Half a turn of an eccentric brass cam opens the jaw that grips the robot's piston wires. We want a loose ring on the cam, so that the cam doesn't scrape along the aluminium jaw.

The ring's seat is 13.95 mm in diameter and 5.2 mm long, with its centre 1.5 mm off the shaft's axis. On one side is a collar of 18.5 mm, concentric with the seat. On the other, a lever's flank stands 6 mm from the collar and keeps the ring from wandering off.

The jaw's flat face is 9 mm from the shaft's axis and spans both seat and collar; the collar must never touch it. At rest the seat's centre is turned away from the jaw, and the ring must stand 1.0 mm clear. Half a turn later it must have pushed the face back 2.0 mm. The jaw's spring then loads it with up to 53 N.

It works once for every set of tips, above open sample plates, so grease is not allowed. Annual quantity is 150.

The ring has to slide on brass and roll on aluminium without grease, which acetal does well. It is a plain ring, so it is turned, reamed and parted off.

The outside diameter of 19 mm follows from the two positions. At rest the seat's centre is 9 + 1.5 = 10.5 mm from the jaw, and a radius of 9.5 mm leaves the 1.0 mm gap. After half a turn the distance is 7.5 mm, so the face is pushed back 2.0 mm. The ring also stands 0.25 mm beyond the 18.5 mm collar all round, which keeps brass off the jaw.

The bore is reamed to 14.03 mm, 0.08 mm over the seat, so the ring turns freely. That leaves a wall of about 2.5 mm.

A length of 5 mm nearly fills the 5.2 mm seat, and has 1 mm of play between collar and lever. The pressure on the seat is 53 N / (13.95 x 5) = 0.8 MPa, which is light for acetal.

The model, in CadQuery:

```python
"""Jaw roller."""

import cadquery as cq

CAM_ROLLERS = {"Jaw roller": (14.03, 19, 5), "Clamp roller": (10.03, 13, 12.4)}  # bore, outside, length

name = "Jaw roller"

inside, outside, length = CAM_ROLLERS[name]
result = cq.Workplane("XY").circle(outside / 2).circle(inside / 2).extrude(length)
```
